A fan's mains wiring needs an IP54 housing on top of the motor, open at the top for a separate lid. From the motor's 62 mm round top face and its axis: M4 threads lie at (±20, 9) and (±9, -20) mm, leads and an earth screw come up at (-9, 20) and (9, 20), and the shaft's end turns up to 6.5 mm high with an 18 mm washer. It holds a 37 × 15 × 26 mm capacitor with a screw tab and a 44 × 20 × 16 mm terminal strip, and takes one M16 × 1.5 cable gland plus a second entry, shut until needed. Guard wires rise round it at 28°, from 6 mm below the face at 44 mm radius; the lid's top may stand 60 mm up. We need 50,000 a year.

Live parts in a damp room call for an insulating, flame-retardant shell, and the volume pays for a mould: PC-ABS V0 with 2.5 mm walls and 1° of draft.

The box is a 100 mm square with bowed sides and round corners, which keep it clear of the rising wires. Both ports are in one flat side, 16 mm above the motor's face, so one side core forms them. Pads behind the wall give 7.8 mm of M16 thread below the seat for the gland's O-ring. The spare port ends in a 1 mm membrane to knock out.

In the floor, a cap covers the turning shaft, and a window lets leads and earth screw through. Four spacers, 2.1 mm high, set the squeeze of the gasket below. Their holes take steel sleeves, so the screws clamp metal and the plastic can't creep.

Posts 12 mm high lift the terminals and hold the capacitor's tab. A 104 mm rim gives the lid's seal a flat seat, and two ears outside it take the lid's screws.

CAD program (FreeCAD, mm):

```python
"""Junction box. The origin is on the motor's axis, 99 mm below its top face; z points up to the lid."""

from math import cos, degrees, radians, sin, sqrt, tan
import FreeCAD as App
import Part
from FreeCAD import Vector

DECK_Z = 99
BOSS_D = 9
BOX_SCREWS, LEAD_AT, EARTH_AT = [(20, 9), (-20, 9), (-9, -20), (9, -20)], (-9, 20), (9, 20)
BOX_W = 100
RIM_W = 104
SIDE_R = 300
CORNER_R = 30
SEAM_Z = 133.5
RIM_H = 3
INSIDE_R = 1
WALL = 2.5
DRAFT = 1
EAR_X = 57.5
EAR_R = 5.5
EAR_ROOT = 13
BOX_EAR_H = 12
EAR_SLOT_X = 52
EAR_SLOT = (16, 3.2)
LID_PILOT = 3.1
PANEL_W, PANEL_Y, PORT_X, PORT_Z, PORT_BOSS_D, PORT_BOSS_H = 62, 50.3, 18, 115, 24, 0.7
PORT_D = 16
PORT_CORE = 14.5
PORT_THREAD = 9
PORT_L, PORT_PAD_W, MEMBRANE = 13, 21, 1  # the spare port ends in a knock-out
O_RING_SEAT_D = 19.6
O_RING_SEAT_H = 1.2
GASKET_GAP = 2.1
CAP_D, CAP_H, WINDOW_W, POST_H, SLEEVE_D = 21, 6, 12, 12, 6  # inside of the box
STRIP_Y = -7
POLE_PITCH = 12
STRIP_PILOT = 2.3
TAB_AT = (22, 35)
TAB_PILOT = 2.8
BOX_Z = DECK_Z + GASKET_GAP
FLOOR_Z = BOX_Z + WALL
PORT_Y = -PANEL_Y - PORT_BOSS_H
EARS = [(EAR_X, 0), (-EAR_X, 0)]
STRIP_POSTS = [(POLE_PITCH, STRIP_Y), (-POLE_PITCH, STRIP_Y)]
X_AXIS, Y_AXIS, Z_AXIS = Vector(1, 0, 0), Vector(0, 1, 0), Vector(0, 0, 1)


def slope(angle):
    return tan(radians(angle))


def box_outline(width, z):
    """A square with bowed sides and round corners; all widths are offsets of one shape."""
    grow = (width - BOX_W) / 2
    side_at = SIDE_R - BOX_W / 2
    reach = SIDE_R - CORNER_R
    corner = (sqrt(2 * reach**2 - side_at**2) - side_at) / 2  # centre of the corner's arc, x = y
    # The side's arc ends at (a, b), the corner's middle is at (m, m)
    a = (SIDE_R + grow) * (corner + side_at) / reach - side_at
    b = (SIDE_R + grow) * corner / reach
    m = corner + (CORNER_R + grow) / sqrt(2)
    half = width / 2
    places = [
        (a, -b), (half, 0),
        (a, b), (m, m),
        (b, a), (0, half),
        (-b, a), (-m, m),
        (-a, b), (-half, 0),
        (-a, -b), (-m, -m),
        (-b, -a), (0, -half),
        (b, -a), (m, -m),
        (a, -b),
    ]
    points = [Vector(x, y, z) for x, y in places]
    return [Part.Arc(*points[i:i + 3]).toShape() for i in range(0, 16, 2)]


def ear_outline(inset, z):
    """A tapering ear with a round tip; its root lies in the wall."""
    across, along = cos(radians(55)), sin(radians(55))
    tip_x, tip_y = EAR_X + (EAR_R - inset) * across, (EAR_R - inset) * along
    root_x, root_y = BOX_W / 2 - 1 - inset * across, EAR_ROOT - inset * along
    root_1, root_2 = Vector(root_x, -root_y, z), Vector(root_x, root_y, z)
    tip_1, tip_2 = Vector(tip_x, -tip_y, z), Vector(tip_x, tip_y, z)
    return [
        Part.makeLine(root_1, tip_1),
        Part.Arc(tip_1, Vector(EAR_X + EAR_R - inset, 0, z), tip_2).toShape(),
        Part.makeLine(tip_2, root_2),
        Part.makeLine(root_2, root_1),
    ]


def rect_outline(length, width, y, z):
    x, half = length / 2, width / 2
    corners = [(-x, y - half), (x, y - half), (x, y + half), (-x, y + half), (-x, y - half)]
    return Part.makePolygon([Vector(px, py, z) for px, py in corners]).Edges


def slot_outline(length, width, y, z):
    r = width / 2
    x = length / 2 - r
    p1, p2 = Vector(-x, y - r, z), Vector(x, y - r, z)
    p3, p4 = Vector(x, y + r, z), Vector(-x, y + r, z)
    return [
        Part.makeLine(p1, p2),
        Part.Arc(p2, Vector(x + r, y, z), p3).toShape(),
        Part.makeLine(p3, p4),
        Part.Arc(p4, Vector(-x - r, y, z), p1).toShape(),
    ]


def drafted(start, end):
    """A solid between an outline and its offset at another height; arcs give cones, lines give planes."""
    faces = [Part.Face(Part.Wire(start)), Part.Face(Part.Wire(end))]
    for edge, other in zip(start, end):
        a, b = edge.valueAt(edge.FirstParameter), other.valueAt(other.FirstParameter)
        if isinstance(edge.Curve, Part.Circle):
            angle = degrees(edge.LastParameter - edge.FirstParameter)
            faces.append(Part.makeLine(a, b).revolve(edge.Curve.Center, edge.Curve.Axis, angle))
        else:
            c, d = other.valueAt(other.LastParameter), edge.valueAt(edge.LastParameter)
            faces.append(Part.Face(Part.makePolygon([a, b, c, d, a])))
    return Part.makeSolid(Part.makeShell(faces))


def below_seam(width, depth, edge_radius=0):
    bottom = SEAM_Z - depth
    prism = drafted(box_outline(width, SEAM_Z), box_outline(width - 2 * depth * slope(DRAFT), bottom))
    if edge_radius:
        prism = prism.makeFillet(edge_radius, [e for e in prism.Edges if e.BoundBox.ZMax < bottom + 0.1])
    return prism


def cones(places, z, bottom_r, top_r, height):
    return [Part.makeCone(bottom_r, top_r, height, Vector(x, y, z)) for x, y in places]


def port_cylinder(diameter, length, x=0):
    """A cylinder that goes into the box from a port's face."""
    return Part.makeCylinder(diameter / 2, length, Vector(x, PORT_Y, PORT_Z), Y_AXIS)


def port_pad():
    """A boss outside the wall and a pad inside it that carry a port's thread, and the hollow under them."""
    bottom, top = FLOOR_Z - 0.5, PORT_Z + PORT_PAD_W / 2
    half = PORT_PAD_W / 2 + 0.3
    half_top = half - (top - bottom) * slope(DRAFT)
    size = 3 * PORT_PAD_W
    beyond = Part.makeBox(size, PORT_L, size, Vector(-size / 2, PORT_Y + PORT_L, PORT_Z - size / 2))
    beyond = beyond.rotated(Vector(0, PORT_Y + PORT_L, PORT_Z), X_AXIS, DRAFT)
    corners = [(-half, bottom), (half, bottom), (half_top, top), (-half_top, top), (-half, bottom)]
    profile = Part.makePolygon([Vector(x, PORT_Y + WALL, z) for x, z in corners])
    pad = Part.Face(profile).extrude(Vector(0, PORT_L, 0))
    top_edges = [e for e in pad.Edges if e.BoundBox.ZMin > top - 0.1 and e.BoundBox.YLength > 1]
    pad = pad.makeFillet(PORT_PAD_W / 2 - 0.5, top_edges)
    pad = pad.cut(beyond).fuse(port_cylinder(PORT_BOSS_D, WALL + 0.2))

    length, width, y = PORT_PAD_W - 4, PORT_L - 5.5, PORT_Y + (PORT_L + 1) / 2
    narrowing = 2 * (PORT_Z - BOX_Z) * slope(DRAFT)
    hollow = drafted(
        rect_outline(length, width, y, BOX_Z),
        rect_outline(length - narrowing, width - narrowing, y, PORT_Z),
    ).cut(port_cylinder(PORT_D + 4, PORT_L))
    return pad, hollow


depth, (pad, pad_core) = SEAM_Z - BOX_Z, port_pad()
body, rim = below_seam(BOX_W, depth, WALL), below_seam(RIM_W, RIM_H)
room = below_seam(BOX_W - 2 * WALL, depth - WALL, INSIDE_R)
ear = drafted(ear_outline(0, SEAM_Z), ear_outline(BOX_EAR_H * slope(DRAFT), SEAM_Z - BOX_EAR_H))
narrowing = 2 * depth * slope(DRAFT)
panel = drafted(
    rect_outline(PANEL_W, 10, 5 - PANEL_Y, SEAM_Z),
    rect_outline(PANEL_W - narrowing, 10 - narrowing, 5 - PANEL_Y, BOX_Z),
)
box = body.fuse(rim).fuse(ear).fuse(ear.mirror(Vector(0, 0, 0), X_AXIS)).fuse(panel).cut(room)
box = box.removeSplitter()

narrowing = 2 * (BOX_EAR_H - WALL) * slope(DRAFT)
ear_slot = drafted(
    slot_outline(EAR_SLOT[0], EAR_SLOT[1], 0, SEAM_Z - BOX_EAR_H),
    slot_outline(EAR_SLOT[0] - narrowing, EAR_SLOT[1] - narrowing, 0, SEAM_Z - WALL),
).rotated(Vector(0, 0, 0), Z_AXIS, 90)
box = box.cut([ear_slot.translated(Vector(x, 0, 0)) for x in (EAR_SLOT_X, -EAR_SLOT_X)])
box = box.cut(cones(EARS, SEAM_Z - BOX_EAR_H, LID_PILOT / 2 - 0.1, LID_PILOT / 2 + 0.1, BOX_EAR_H))

for x, depth in ((PORT_X, PORT_L + 1), (-PORT_X, PORT_L - MEMBRANE)):
    box = box.fuse(pad.translated(Vector(x, 0, 0))).cut(pad_core.translated(Vector(x, 0, 0)))
    box = box.cut(port_cylinder(PORT_CORE, depth, x))
    box = box.cut(port_cylinder(PORT_D, PORT_THREAD, x))
    box = box.cut(port_cylinder(O_RING_SEAT_D, O_RING_SEAT_H, x))
box = box.removeSplitter()

# Floor: a cap over the shaft's end, posts, spacers that limit the gasket's squeeze; steel sleeves in them bear the screws' force
box = box.fuse(cones([(0, 0)], BOX_Z, CAP_D / 2 + WALL, CAP_D / 2 + WALL - 0.3, CAP_H + WALL))
box = box.cut(cones([(0, 0)], BOX_Z, CAP_D / 2, CAP_D / 2 - 0.2, CAP_H))
for places, pilot in ((STRIP_POSTS, STRIP_PILOT), ([TAB_AT], TAB_PILOT)):
    box = box.fuse(cones(places, FLOOR_Z, 1.3 * pilot + 0.2, 1.3 * pilot, POST_H))
    box = box.cut(cones(places, FLOOR_Z, pilot / 2 - 0.1, pilot / 2 + 0.1, POST_H))
box = box.fuse([Part.makeCylinder(BOSS_D / 2, GASKET_GAP, Vector(x, y, DECK_Z)) for x, y in BOX_SCREWS])
box = box.cut(cones(BOX_SCREWS, DECK_Z, SLEEVE_D / 2 + 0.1, SLEEVE_D / 2 + 0.2, FLOOR_Z - DECK_Z))

# Leads and earth screw come up through the window
window = slot_outline(EARTH_AT[0] - LEAD_AT[0] + WINDOW_W, WINDOW_W, LEAD_AT[1], BOX_Z)
box = box.cut(Part.Face(Part.Wire(window)).extrude(Vector(0, 0, WALL)))

result = box.removeSplitter()
Part.show(result)
```
